- Job: cut the radiation from a ceramic box at about 1,400 °C to the metal can round it, at about 900 °C.
- Datum: the lower ledge on which the part stands, on the vertical axis.
- The box is 33 mm across. At each end it has a centring land, 33.5 mm across and 1 mm high, next to a 34 mm ledge. The ledges are 22.9 mm apart.
- The can is 34.6 mm inside. Touch neither wall between the lands.
- Two 4.5 mm insulators cross the space on one diameter, 18.4 mm above the datum. They are already in place when this part comes up from below with the lower half of the box.
- It carries only its own weight, and must be free to grow when hot.
- Vacuum of 1e-5 mbar; no trapped gas.
- Quantity: 1,000 a year.

One thin reflecting layer, clear of both neighbours, is enough, so this is a tube of 0.1 mm tantalum. Tantalum stands the heat and welds to itself. The strip is laser-cut, rolled and butt-welded on a mandrel, because a lap would use up part of a narrow gap.

At 33.6 mm inside, the tube has 0.05 mm a side on the lands. That holds it 0.3 mm off the box and 0.4 mm off the can.

Its height is 22.6 mm, which leaves 0.3 mm under the upper ledge. It grows about 22.6 × 7e-6 × 1,200 = 0.19 mm, so it doesn't jam.

Two notches, 5.5 mm wide, clear the insulators by 0.5 mm a side. They are open at the top because the tube has to rise past insulators that are already fitted, and round at the bottom to follow them.

The model, in build123d:

```python
"""Wall foil. Radiation shield, laser-welded into a tube. A land at each end of the box keeps it off box and can."""

from build123d import *

SHIELD_H = 27
SHIELD_T = 0.2
FOLD_R = 0.3  # inside bend radius of the tabs folded in at both ends of the can
LEAD_Z = 20.5
RIM_T = 1.5
LAND_D = 33.5
FIT_PLAY = 0.1
FOIL_T, FOIL_PLAY, FOIL_NOTCH_W = 0.1, 0.3, 5.5
FOLD_H = FOLD_R + SHIELD_T
TOP_Z = SHIELD_H - FOLD_H
LINER_Z = FOLD_H + FOIL_T
FOIL_D, FOIL_Z = LAND_D + FIT_PLAY, LINER_Z + RIM_T
FOIL_H, NOTCH_Z = TOP_Z - RIM_T - FOIL_Z - FOIL_PLAY, LEAD_Z - FOIL_Z
ON_BASE = (Align.CENTER, Align.CENTER, Align.MIN)

with BuildPart() as foil:
    Cylinder(FOIL_D / 2 + FOIL_T, FOIL_H, align=ON_BASE)
    Hole(FOIL_D / 2)
    with BuildSketch(Plane.YZ):
        SlotCenterPoint((0, FOIL_H), (0, NOTCH_Z), FOIL_NOTCH_W)
    extrude(amount=FOIL_D, both=True, mode=Mode.SUBTRACT)

result = foil.part
```
